- Crossbar under one edge of a robot gripper. It carries a hook shaft and takes the pull when two hooks draw an empty pallet over the floor.
- Datum: the bar's middle, lengthwise.
- Above: the lower edges of two 12 mm side plates, at ±201 mm, each with two M6 threads 22 mm apart across the bar.
- The shaft runs parallel, 55 mm to one side at mid-height, in a 12 mm bearing plate at each end of the bar. Two M8 screws, 20 mm apart in height, hold each plate.
- Beyond one side plate a lever and its pivot fill the shaft's length from 222 to 268 mm; the bearing plate lies outside them.
- Hook heels press up against the bar's underside at ±125 mm, with 260 N each.
- It counts as payload. Lint, indoors. 400 a year.

The lever and its pivot reach 268 mm from the middle, so the bar ends at 270 and is 540 mm long. Both ends are alike.

I use solid 40 x 40 mm aluminium bar. Each heel pushes up with 260 N at 125 mm from the middle, and the shaft pulls each bearing plate down as hard at 276 mm. That gives 39 N m and only 4 MPa, so a hollow section would carry it too. But the ends need M8 threads for the bearing plates, and a tube has no metal there without welded plugs. At 2.3 kg the solid bar is still acceptable payload.

A width of 40 mm leaves room for two M6 screws side by side under each plate, which stop the bar from rolling when the hooks pull at one side. They go right through from below. The flat underside is itself the hooks' stop, so it needs no extra pads. Sawing, four drilled holes and two threads in each end complete it.

The part in FreeCAD (millimetres):

```python
"""Hook beam. It lies along z, with its middle at the origin; +y is up, toward the side plates."""

import math
import FreeCAD as App
import Part
from FreeCAD import Vector

PITCHES = {3: 0.5, 4: 0.7, 5: 0.8, 6: 1, 8: 1.25, 10: 1.5, 12: 1.75, 16: 2, 20: 2.5}
CLEARANCE_HOLES = {3: 3.4, 4: 4.5, 5: 5.5, 6: 6.6, 8: 9, 10: 11, 12: 13.5, 16: 17.5, 20: 22}
UP = Vector(0, 0, 1)
DOWN = Vector(0, 0, -1)
RIGHT = Vector(0, 1, 0)


def both(value):
    return [-value, value]


def tapped(size, depth, spot, way):
    """The thread and its core hole, from a spot on the face into the piece."""
    pitch = PITCHES[size]
    steps = [(size, depth), (round(size - pitch + 0.01, 1), depth + math.ceil(2 * pitch))]
    return [Part.makeCylinder(diameter / 2, length, spot, way) for diameter, length in steps]


GRIPPER_HALF = 195
SIDE_PLATE = 12
BEAM, BEAM_LENGTH = 40, 540
BEAM_SCREW = 6
HOOK_BRACKET_SCREW, HOOK_BRACKET_SCREW_LENGTH, HOOK_BRACKET_GRIP = 8, 30, 12

half = BEAM_LENGTH / 2
holes = []

# Beam screw holes
for z in both(GRIPPER_HALF + SIDE_PLATE / 2):
    for x in both(11):
        holes.append(Part.makeCylinder(CLEARANCE_HOLES[BEAM_SCREW] / 2, BEAM, Vector(x, -BEAM / 2, z), RIGHT))

# Hook bracket screw threads
depth = math.ceil(HOOK_BRACKET_SCREW_LENGTH - HOOK_BRACKET_GRIP + 2 * PITCHES[HOOK_BRACKET_SCREW])
for z, way in [(-half, UP), (half, DOWN)]:
    for y in both(10):
        holes += tapped(HOOK_BRACKET_SCREW, depth, Vector(0, y, z), way)

piece = Part.makeBox(BEAM, BEAM, BEAM_LENGTH, Vector(-BEAM / 2, -BEAM / 2, -half))

result = piece.cut(holes)
Part.show(result)
```
